A small motor turns a robot's forearm through a toothed belt and a hollow reducer. This is the pulley on the reducer's input. Heights count from the shoulder on its shaft.

- Shaft: 27 mm across, from 0 to 19.5, with a 3 mm key that stands 1.2 mm out.
- Belt: HTD 3M, 6 mm wide, its middle at height 14.
- The motor's pulley has 30 teeth, and this one must turn 1.6 times slower. That pulley's flange already stops the belt from wandering toward the free end of this shaft.
- The endless belt must slip on and off over the free end.
- Peak torque 1.9 N m; 3,330 rpm.
- The drive reverses all day, so nothing may work loose.
- 3,000 a year.

The speed ratio gives 30 × 1.6 = 48 teeth, which is 45 mm over the tips. The belt pulls with only 1.9 / 0.0229 = 83 N, so 6061 is strong enough and keeps the fast side of the reducer light. Hard anodising protects the teeth from wear.

The toothed part is 8 mm wide, 1 mm more than the belt on each side. I give it one flange, 2 mm thick, on the side toward the shoulder. The motor's pulley guards the other side, so the belt is held both ways and still slips off over the free end.

Below the flange a hub, 40 mm across and 8 long, stands on the shaft's shoulder and so puts the belt at its height without a spacer. An M3 set screw in the hub presses on the key and keeps the pulley from creeping when the drive reverses. Thread lock keeps the screw itself from backing out. Blank and hub are turned, the grooves milled with rounded tips, and the keyway is broached.

CAD program (FreeCAD, mm):

```python
"""Roll input pulley."""

import math
import FreeCAD as App
import Part
from FreeCAD import Vector

PITCH = {3: 0.5}
KEYS = {27: 3}  # shaft: square key; that of 27 is hollow, and takes a small one
KEY_HEIGHTS = {3: (1.2, 1.4)}  # key: what stands out of the shaft, depth of the keyway

# An HTD belt stage.
BELT_PITCH = 3
BELT_WIDTH = 6
CORD = 0.38  # pitch line above the pulley's tips
GROOVE = 1.984
DEPTH = 1.3
TIP = 0.2  # radius on the teeth's tips
PULLEY_RIM = 2
PULLEY_SPARE = 1

# The belt runs on z = 0; rim and hub lie under it. The keyway lies toward +x, and the set screw bears on the key.
TEETH = 48
BORE = 27
HUB = (40, 8)  # diameter, length
M = 3


def polar(radius, angle):
    return Vector(radius * math.cos(math.radians(angle)), radius * math.sin(math.radians(angle)), 0)


def toothed(r):
    """The face inside the pulley's teeth, their tips rounded."""
    step = 360 / TEETH
    side = GROOVE / 2
    groove_radius = r - DEPTH + side
    x = math.sqrt((r - TIP) ** 2 - (side + TIP) ** 2)
    lean = math.degrees(math.atan2(side + TIP, x))
    middle = Vector(x, side + TIP, 0) + polar(TIP, (lean - 90) / 2)
    pitch = [
        Part.Arc(polar(r, -lean), Vector(middle.x, -middle.y, 0), Vector(x, -side, 0)).toShape(),
        Part.LineSegment(Vector(x, -side, 0), Vector(groove_radius, -side, 0)).toShape(),
        Part.Arc(Vector(groove_radius, -side, 0), Vector(r - DEPTH, 0, 0), Vector(groove_radius, side, 0)).toShape(),
        Part.LineSegment(Vector(groove_radius, side, 0), Vector(x, side, 0)).toShape(),
        Part.Arc(Vector(x, side, 0), middle, polar(r, lean)).toShape(),
        Part.Arc(polar(r, lean), polar(r, step / 2), polar(r, step - lean)).toShape(),
    ]
    edges = [edge.rotated(Vector(0, 0, 0), Vector(0, 0, 1), k * step) for k in range(TEETH) for edge in pitch]
    return Part.Face(Part.Wire(edges))


r = TEETH * BELT_PITCH / math.tau - CORD
half = BELT_WIDTH / 2 + PULLEY_SPARE
rim = -half - PULLEY_RIM
end = rim - HUB[1]
bore, c = BORE / 2, 0.3
key = KEYS[BORE]
keyway = bore + KEY_HEIGHTS[key][1]

teeth = toothed(r)
teeth.translate(Vector(0, 0, -half))
wheel = teeth.extrude(Vector(0, 0, 2 * half))
wheel = wheel.fuse(Part.makeCylinder(r + 2, PULLEY_RIM, Vector(0, 0, rim)))
wheel = wheel.fuse(Part.makeCylinder(HUB[0] / 2, HUB[1], Vector(0, 0, end)))

# bore, chamfered at both ends
points = [(0, half), (bore + c, half), (bore, half - c), (bore, end + c), (bore + c, end), (0, end), (0, half)]
section = Part.Face(Part.makePolygon([Vector(x, 0, z) for x, z in points]))
wheel = wheel.cut(section.revolve(Vector(0, 0, 0), Vector(0, 0, 1), 360))

# set screw
depth = HUB[0] / 2 - bore + 3 * PITCH[M]
set_hole = Part.makeCylinder(M / 2, depth)
set_hole.Placement = App.Placement(Vector(HUB[0] / 2 - depth, 0, rim - HUB[1] / 2), App.Rotation(Vector(1, 1, 1), 120))
wheel = wheel.cut(set_hole)

# keyway
wheel = wheel.cut(Part.makeBox(keyway, key, 60, Vector(0, -key / 2, -30)))

result = wheel.removeSplitter()
Part.show(result)
```
